The joint between a freezer tube and its PP screw cap has to hold 2 bar, from one closing to the next, and must stay in the cap when that comes off. Please design the seal.

Measure down from the flat ceiling inside the cap:
- The cap's plain bore is 7.35 mm at 1.7, narrowing upwards by 1° a side. Below 1.7 the thread begins, with crests at 7.4 mm.
- The tube's rim, 6.4 to 7.2 mm in diameter with rounded edges, stops at 1.0 when shut and at 0.9 when overtightened. It turns as it arrives.
- Above the ceiling is a 0.6 mm deck with a 1.2 mm hole in its centre, open to a drive socket.

The sample may touch the seal. It sees -196 °C in vapour, and 121 °C with the cap loose. Opening should take little torque. We use 5 million a year.

With the rim stopping 1.0 mm below the ceiling, a ring 1.2 mm thick is squeezed by 0.2 mm, or 17%, and by 25% at the hard stop. At 1.4 mm it would be 29 and 36%, and the cap harder to turn.

The material is a TPE, a medical TPV of 55 Shore A that fuses to PP and bears the autoclave. With a modulus near 3 MPa it presses, when new, with at least 0.5 MPa, against 0.2 MPa from 2 bar. It is injected into the finished cap as a second shot, so nothing has to be placed and nothing drops out.

The ring fills the bore outwards and is open inside 5.4 mm, so it is wider than the rim and has room to bulge inwards. A 0.6 mm web across the ceiling joins it to a 1.2 mm stem through the deck. The melt enters there, away from the sealing face. The ring ends 0.5 mm short of the thread, where the mould core closes on plain bore.

The model, in build123d:

```python
"""Seal. Drawn where it lies in the cap. The hollow in the ring gives it room to bulge, and the sample headspace."""

from math import radians, tan
from build123d import *

EDGE = 0.2
DRAFT = 1
COLLAR_D, COLLAR_Z, COLLAR_H = 8.9, 43, 1.1  # the most that the 9 mm pitch of an SBS 96 rack takes
THREAD_D = 7.8
NECK_H = 3.8
THREAD_DEPTH, THREAD_PLAY = 0.25, 0.1  # the cap's is cut larger by the play, which leaves its skirt 0.5: the grid has no room for more
PILOT_D, PILOT_H, LIP = 7.2, 0.9, 0.1
CAP_D = COLLAR_D
COUNTERSINK_D, COUNTERSINK_H = 8.2, 0.3  # it runs on through the thread's crests, and finds the pilot from 0.5 aside
RUN_OUT, DECK = 0.25, 0.6
SEAL_T, RING_D, WEB, STEM_D = 1.2, 5.4, 0.6, 1.2
SQUEEZE, CAP_GAP = 0.2, 0.1  # shut, the ring is squeezed 17%; at 25% the skirt lands on the collar
NECK_Z = COLLAR_Z + COLLAR_H
RIM_Z = NECK_Z + NECK_H
PILOT_Z = RIM_Z - PILOT_H
THREAD_Z = PILOT_Z - (THREAD_D - PILOT_D) / 2  # the top of the full thread
ROOT_D = THREAD_D - 2 * THREAD_DEPTH
SEAT_D = ROOT_D + THREAD_PLAY / 2  # inside the cap's crests, so that its core unscrews and the seal's core passes them
CAP_Z = NECK_Z + CAP_GAP
THREAD_END = THREAD_Z + RUN_OUT - CAP_Z  # this and the next three from the cap's mouth
SEAT_Z = THREAD_END + (THREAD_D - SEAT_D) / 2
SEAL_Z = RIM_Z - SQUEEZE - CAP_Z
CEILING_Z = SEAL_Z + SEAL_T
UP = (Align.CENTER, Align.CENTER, Align.MIN)


def corners(sketch, *points):
    """The sketch's vertices at these (radius, height) points."""
    return [sketch.vertices().sort_by_distance((r, z, 0))[0] for r, z in points]


def cap_bore():
    """Half section of the cap's inside: countersink, thread, and the plain seat that takes the pilot and the seal."""
    ceiling = (SEAT_D / 2 - (CEILING_Z - SEAT_Z) * tan(radians(DRAFT)), CEILING_Z)
    with BuildSketch() as section:
        Polygon((0, 0), (COUNTERSINK_D / 2, 0), (THREAD_D / 2, COUNTERSINK_H), (THREAD_D / 2, THREAD_END),
                (SEAT_D / 2, SEAT_Z), ceiling, (0, CEILING_Z), align=None)
        fillet(corners(section, ceiling), EDGE)
    return section.sketch


hollow = (RING_D / 2, SEAL_Z), (RING_D / 2 - LIP, CEILING_Z - WEB)
with BuildPart() as seal:
    with BuildSketch(Plane.XZ) as section:
        Polygon(*hollow, (0, CEILING_Z - WEB), (0, CEILING_Z), (CAP_D / 2, CEILING_Z), (CAP_D / 2, SEAL_Z), align=None)
        fillet(corners(section, *hollow), EDGE)
        add(cap_bore(), mode=Mode.INTERSECT)
    revolve(axis=Axis.Z)
    with Locations((0, 0, CEILING_Z)):
        Cylinder(STEM_D / 2, DECK, align=UP)

result = seal.part
```
